Users fill a bench-top chiller from above with water or 50/50 glycol; this well surrounds the filler, gives fingers room to turn the cap and keeps spills out of the cabinet. Measured from the top face of the cover on the filler's axis, z up, it sits in a 108 mm hole in a 1.2 mm steel cover, round a 63 mm neck whose 70 mm cap reaches from z -21 to -1.4 mm, and it presses on a foam collar, 102 mm across and 8 mm thick when free, that lies on a 6 mm pad of the same foam, its top at z -38 mm, and seals when squeezed by a quarter. For service the cover slides 5 mm to the rear and lifts off with the well in it, over the fitted cap; 1,500 wells are needed a year.

Two clearances round the cap set the shape. The throat in the floor is 82 mm, which leaves 6 mm round the 70 mm cap, so the cover can slide its 5 mm and lift. The bowl leaves about 15 mm beside the cap for fingertips.

The floor's underside is 34 mm below the cover. That presses a flat ring about 8 mm wide 4 mm into the foam. The pad beneath gives as well, and the foam lifts the well 0.4 mm before the barbs catch, so 3.6 mm is shared over 14 mm of foam: 26%, just over the quarter that the collar needs. A well 32 mm deep would leave only 1.6 mm, under 12%, and spilt coolant could leak into the cabinet.

It is moulded in ABS with walls and floor of about 1.6 mm, so it cools evenly. The sides lean in by about 3.6°, which frees the inside from the mould. The barbs catch under the rim, so two slides, drawn apart along x, must form the outside. A 114 mm rim, 1 mm high, covers the edge of the cover's hole by 3 mm.

Four short barbs reach 0.55 mm past the hole's edge and snap in under the sheet, so the well needs no screws and lifts off with the cover. Short barbs give way more easily than a full ring would.

The model, in FreeCAD:

```python
"""Fill well."""

import FreeCAD as App
import Part
from FreeCAD import Vector

T = 1.2
WELL_D, WELL_HOLE, WELL_DEPTH, WELL_THROAT = 114, 108, 34, 82  # the throat lets the cover slide to the rear and lift over the cap
WELL_BARBS = 84  # the corners of this square are the well's four snap barbs


def turned(points):
    """A half section of (radius, height) points, revolved."""
    section = Part.makePolygon([Vector(x, 0, z) for x, z in points + points[:1]])
    return Part.Face(section).revolve(Vector(0, 0, 0), Vector(0, 0, 1), 360)


r, floor, neck = WELL_HOLE / 2 - 0.25, -WELL_DEPTH, WELL_THROAT / 2
barbs = turned([(r - 0.4, -5), (r + 0.8, -2.1), (r + 0.8, -T - 0.5), (r - 0.4, -T - 0.2)])
barbs = barbs.common(Part.makeBox(WELL_BARBS, WELL_BARBS, WELL_DEPTH,
                                  Vector(-WELL_BARBS / 2, -WELL_BARBS / 2, -WELL_DEPTH / 2)))
well = turned([(WELL_D / 2, 0), (WELL_D / 2, 1), (r - 1.6, 1), (r - 3.6, floor + 3), (r - 5, floor + 1.6), (neck, floor + 1.6), (neck, floor),
               (r - 4.4, floor), (r - 2, floor + 2.4), (r, 0)])

result = well.fuse(barbs).removeSplitter()
Part.show(result)
```
